The hand of an industrial arm has a round service opening, through which its mounting screws are reached. It needs a closure that keeps the gear grease in while the hand tumbles in every direction.

What it fits:
- a bore of Ø40 H7, 9 mm deep, below a flat seat, with a 0.5 mm lead-in chamfer at its mouth;
- around the seat, a recess of Ø53.4 and about 3.3 mm deep, out of which nothing should stand;
- six M2.5 threads in the seat, evenly spaced on a 46 mm circle.

There is no pressure beyond that of warm grease and no outside load. It should add little mass, since it rides at the end of the arm, and it must come off and seal again after service. Quantity: 300 a year.

Because the opening is used again and again, the seal is an O-ring on a spigot and not a gasket on the face. The ring is 37.5 × 1.5. Its groove has a floor of Ø37.6, which leaves 1.2 mm to the bore and squeezes the cord by 20%.

The spigot is 6 mm long and 0.02 mm under the bore. Above it a 3 mm flange of Ø53 sinks into the recess. Its screws are countersunk, so nothing stands out.

That also leaves nothing to pull on: the flange lies 0.3 mm below the rim with 0.2 mm of gap round it, and the O-ring grips the bore. With the screw holes alone, the cover couldn't be taken off without damage. So two M2.5 threads go right through the flange, opposite each other on the 46 mm circle and midway between screw holes. Two M2.5 screws turned into them press on the seat and lift the cover; they lie outside the O-ring, so no grease gets out there.

The spigot is hollowed to Ø33, which takes out about 14 g and leaves 2.3 mm of wall under the groove.

It is turned from 6061-T6 bar. Spigot, groove and hollow come from one chucking, so the seal runs true to the fit. Then the six holes are drilled and the two threads tapped.

The part in CadQuery (millimetres):

```python
"""Round cover. z = 0 is the spigot's inner end; the flange rests on the seat at z = 6, and its outer face is at z = 9."""

import cadquery as cq

CLEARANCE = {2.5: 2.9, 3: 3.4, 4: 4.5, 5: 5.5, 6: 6.6, 8: 9, 12: 14}
EDGE = 0.3
SLIP = 0.02  # play of the spigot in its bore, taken off the spigot's diameter

ROUND_L = 9
SEAT = ROUND_L - 3
SPIGOT_R = (40 - SLIP) / 2
FLANGE_R = 53 / 2
BORE_R = 33 / 2
GROOVE_R = 37.6 / 2
SCREW = 2.5

# half section (r, z)
profile = [
    (0, SEAT),
    (BORE_R, SEAT),
    (BORE_R, EDGE),
    (BORE_R + EDGE, 0),
    (SPIGOT_R - EDGE, 0),
    (SPIGOT_R, EDGE),
    (SPIGOT_R, 2),
    (GROOVE_R, 2),
    (GROOVE_R, 4),
    (SPIGOT_R, 4),
    (SPIGOT_R, SEAT),
    (FLANGE_R - EDGE, SEAT),
    (FLANGE_R, SEAT + EDGE),
    (FLANGE_R, ROUND_L - EDGE),
    (FLANGE_R - EDGE, ROUND_L),
    (0, ROUND_L),
]

cover = cq.Workplane("XZ").polyline(profile).close().revolve(360, (0, 0, 0), (0, 1, 0))

# countersunk screw holes
cover = (
    cover.faces(">Z")
    .workplane(origin=(0, 0, ROUND_L))
    .polarArray(46 / 2, 15, 360, 6)
    .cskHole(CLEARANCE[SCREW], 2 * 1.12 * SCREW, 90)
)

# screws turned into these press on the seat and lift the cover
cover = (
    cover.faces(">Z")
    .workplane(origin=(0, 0, ROUND_L))
    .polarArray(46 / 2, 45, 360, 2)
    .hole(SCREW)
)

result = cover
```
